Upper bearing for the output shaft of a small servo that works in dirt and water.

- Shaft: acetal, 5.8 mm, swinging up to ±90° at 430°/s.
- Seat: a 9.0 mm bore, 2.0 mm deep, in a glass-filled nylon housing, entered from inside.
- Beyond the seat lies an O-ring in a 7.14 mm bore; the bush must close that groove.
- On the inner side, a 7.6 mm shoulder on the shaft runs 0.15 mm from the seat's mouth.
- Side load: 79 N from a knock on the horn.
- It must not turn in its seat, and it gets grease only at assembly.
- 100,000 a year.

With no later greasing, a porous bronze bush that holds its own oil suits the job, and pressing and sintering gives its shape directly at this volume.

The bore is 5.85 mm, which leaves 0.05 mm of play on the shaft. The bush fills the 2 mm deep seat. Less its bore chamfers it bears over 1.7 mm, so the knock makes 79/(5.8 x 1.7) = 8 MPa, light for bronze.

Outside it measures 9.1 mm, 0.1 mm over the seat. Thirty straight grooves, 0.25 mm deep, leave ridges that bite into the nylon and stop it turning. They run along the axis, so the die can form them.

The end face is flat from 6.35 to 7.9 mm across and closes the O-ring's groove, a 7.14 mm bore. The outer bevels and the bore's chamfers each end in a flat land, to spare the press punches a feather edge. Chamfers that ran straight out into the bore would need one, so they have a land 0.1 mm wide at their full depth of 0.15 mm. The outer land is narrowest at the bottoms of the grooves, and is 0.1 mm wide there too; with the bevels 0.05 mm further out, only 0.05 mm would be left.

The model, in build123d:

```python
"""Output bush. The chamfers, outside and in the bore, end in a land, to spare the punches a feather edge."""

from build123d import *

SMALL_R = 0.25
PUNCH_LAND = 0.1  # in the bore, and outside at the bottoms of the grooves
SMALL_LEAD_IN = 0.15
BUSH_L = 2
BUSH_BORE = 5.85
BUSH_D = 9.1
BUSH_GROOVES, BUSH_GROOVE_DEPTH = 30, 0.25  # a straight knurl, which bites into the seat


def level(z):
    return Plane.XY.offset(z)


def knurled(z):
    """Outline of the bush."""
    with BuildSketch(level(z)) as outline:
        Circle(BUSH_D / 2)
        with PolarLocations(BUSH_D / 2, BUSH_GROOVES):
            Circle(BUSH_GROOVE_DEPTH, mode=Mode.SUBTRACT)
    return outline.sketch


bore, outer = BUSH_BORE / 2, BUSH_D / 2
land = outer - BUSH_GROOVE_DEPTH - PUNCH_LAND
face = land - SMALL_R
throat = bore + PUNCH_LAND
mouth = throat + SMALL_LEAD_IN
with BuildPart() as bush:
    with BuildSketch(Plane.XZ):
        Polygon((bore, SMALL_LEAD_IN), (throat, SMALL_LEAD_IN), (mouth, 0), (face, 0), (land, SMALL_R), (outer, SMALL_R),
                (outer, BUSH_L - SMALL_R), (land, BUSH_L - SMALL_R), (face, BUSH_L), (mouth, BUSH_L),
                (throat, BUSH_L - SMALL_LEAD_IN), (bore, BUSH_L - SMALL_LEAD_IN), align=None)
    revolve(axis=Axis.Z)
    extrude(knurled(0), BUSH_L, mode=Mode.INTERSECT)

result = bush.part
```
